This door closes the end of a robot pedestal. Heights are measured down from the pedestal's top face, widths from the middle of the end.

The opening is 570 mm wide between two posts. The corners of posts and rails are rounded to 9 mm. The upper rail's lower edge is at 80, and the lower rail runs from 514 to 574. The door lies against the outside of the frame on four lugs with M6 threads at ±190, at depths 94 and 500. Hand knobs with M6 studs and a 14 mm shoulder hold it. The lugs are welded on, so expect them a millimetre or so out of place.

The controller's cables leave at the bottom middle with their plugs on; they need 110 x 80 mm clear above the lower rail. The door carries no load, but people lift it off by hand in a dusty, splashed cell. We need 2,400 a year.

A flat panel is enough, since four knobs hold it near its upper and lower edges and nothing leans on it. I laser-cut it from 2 mm DC01 and powder-coat it. At 620 x 473 mm it weighs about 4.4 kg, easy to lift away.

It runs from 61 to 534 mm down, so it laps the upper rail by 19 and the lower one by 20. It also laps each post by 25, and so lies on the flats of all four, past their rounded corners. A door only as wide as the opening, with its top edge at 76, would leave a slit of 3.9 mm down each side and 1.4 mm along the top, where dust and splashes get in. The knob holes are 9 mm for a 6 mm stud. That absorbs the welded lugs' errors, and the 14 mm shoulder still covers the hole.

The cable notch is 130 wide and 110 high. The lower rail hides its bottom 20 mm, which leaves 90 clear for the plugs. What the cables don't fill of it stays open to dust and splashes. The notch is open downward, so the door comes off without unplugging anything. Its upper corners have a 25 mm radius. Because hands and cables touch the outline, both faces get a 0.3 mm chamfer all round.

The part in build123d (millimetres):

```python
"""End door."""

import math
from collections import namedtuple
from build123d import *

EDGE_BREAK = 0.3
SHEET = 2
PEDESTAL_W = 730
TOP_T = 20
POST = 80
RAIL_H = 60
DOOR_TOP = -61
DOOR_H = 473
DOOR_LAP = 25  # over each post, past its rounded corner
KNOB_Y = 190
LUG = 28
NOTCH_W, NOTCH_H = 130, 110  # the way out for the controller's cables and their hoods


def up(x, y, z):
    return Pos(x, y, z)


def down(x, y, z):
    return Pos(x, y, z) * Rot(180, 0, 0)


def polar(r, angle):
    return r * math.cos(math.radians(angle)), r * math.sin(math.radians(angle))


def corners(points, radius=0):
    """The circles that round a polygon's corners; a third number is that corner's own radius."""
    circles = []
    for before, here, after in zip(points[-1:] + points[:-1], points, points[1:] + points[:1]):
        a, b = (Vector(*here[:2]) - Vector(*before[:2])).normalized(), (Vector(*after[:2]) - Vector(*here[:2])).normalized()
        r = math.copysign(here[2] if len(here) > 2 else radius, a.cross(b).Z)
        centre = Vector(*here[:2]) + Vector(-a.Y - b.Y, a.X + b.X) * (r / (1 + a.dot(b)))
        circles.append((centre.X, centre.Y, r))
    return circles


def arcs(circles, inset=0, least=1.0):
    """Each circle's arc (x, y, r, from, to) on the outline moved in by inset; angles are those of the outward normal."""
    if len(circles) == 1:
        return [(*circles[0][:2], circles[0][2] - inset, 0, 360)]
    normals = [
        math.degrees(math.atan2(b[1] - a[1], b[0] - a[0]) - math.acos((a[2] - b[2]) / math.dist(a[:2], b[:2])))
        for a, b in zip(circles, circles[1:] + circles[:1])
    ]
    result = []
    for (x, y, r), start, end in zip(circles, normals[-1:] + normals[:-1], normals):
        sweep = (end - start) % 360 if r > 0 else -((start - end) % 360) if r < 0 else (end - start + 180) % 360 - 180
        kept = max(r - inset, min(r, least)) if r > 0 else min(r - inset, max(r, -least)) if r < 0 else 0
        dx, dy = polar((r - inset - kept) / math.cos(math.radians(sweep / 2)), start + sweep / 2)
        result.append((x + dx, y + dy, kept, start, start + sweep))
    return result


def outline(circles, inset=0):
    """The sketch inside those circles and their tangents."""
    parts = arcs(circles, inset)
    with BuildSketch() as sketch:
        if len(parts) == 1:
            with Locations(parts[0][:2]):
                Circle(parts[0][2])
        else:
            points = [[Vector(x, y) + Vector(*polar(r, a)) for a in (a0, (a0 + a1) / 2, a1)] for x, y, r, a0, a1 in parts]
            with BuildLine():
                for here, after in zip(points, points[1:] + points[:1]):
                    if (here[0] - here[2]).length > 1e-6:
                        ThreePointArc(*here)
                    Line(here[2], after[0])
            make_face()
    return sketch.sketch.face()


FEATURES = []  # the features drawn so far, with their sizes, for the machine programs


def note(kind, **sizes):
    FEATURES.append({"kind": kind, **sizes})


def chamfered(part, *places):
    """A plate's outline is broken on these faces."""
    for at in places:
        wire = part.faces().sort_by(Axis(at.position, Plane(at).z_dir))[-1].outer_wire()
        note("chamfer", at=at, wire=wire)
        chamfer(wire.edges(), EDGE_BREAK)


Leaf = namedtuple("Leaf", "at flat t")


def sheet(at, circles, t=SHEET, cuts=(), flat=Pos()):
    """A flat of sheet metal, t thick above its place, less the outlines in cuts."""
    with BuildSketch(mode=Mode.PRIVATE) as blank:
        add(outline(circles))
        for cut in cuts:
            add(outline(cut), mode=Mode.SUBTRACT)
    note("leaf", at=at, flat=flat, t=t, face=blank.sketch.face())
    extrude(at * blank.sketch.face(), t, dir=Plane(at).z_dir)
    return Leaf(at, flat, t)


def holes(d, points):
    return [[(x, y, d / 2)] for x, y in points]


RAIL_Z = (-TOP_T - RAIL_H / 2, DOOR_TOP - DOOR_H - 10)
KNOB_HOLES = [(y, z + side * (RAIL_H + LUG) / 2) for y in (-KNOB_Y, KNOB_Y) for z, side in zip(RAIL_Z, (-1, 1))]
DOOR_FACES = up(0, DOOR_TOP - DOOR_H / 2, SHEET), down(0, DOOR_TOP - DOOR_H / 2, 0)

half, low = PEDESTAL_W / 2 - POST + DOOR_LAP, DOOR_TOP - DOOR_H
side = [(NOTCH_W / 2, low + NOTCH_H, 25), (NOTCH_W / 2, low, 3), (half, low, 3), (half, DOOR_TOP, 3)]
with BuildPart() as part:
    sheet(Pos(), corners(side + [(-x, z, r) for x, z, r in side[::-1]]), cuts=holes(9, KNOB_HOLES))
    chamfered(part, *DOOR_FACES)

result = part.part
```
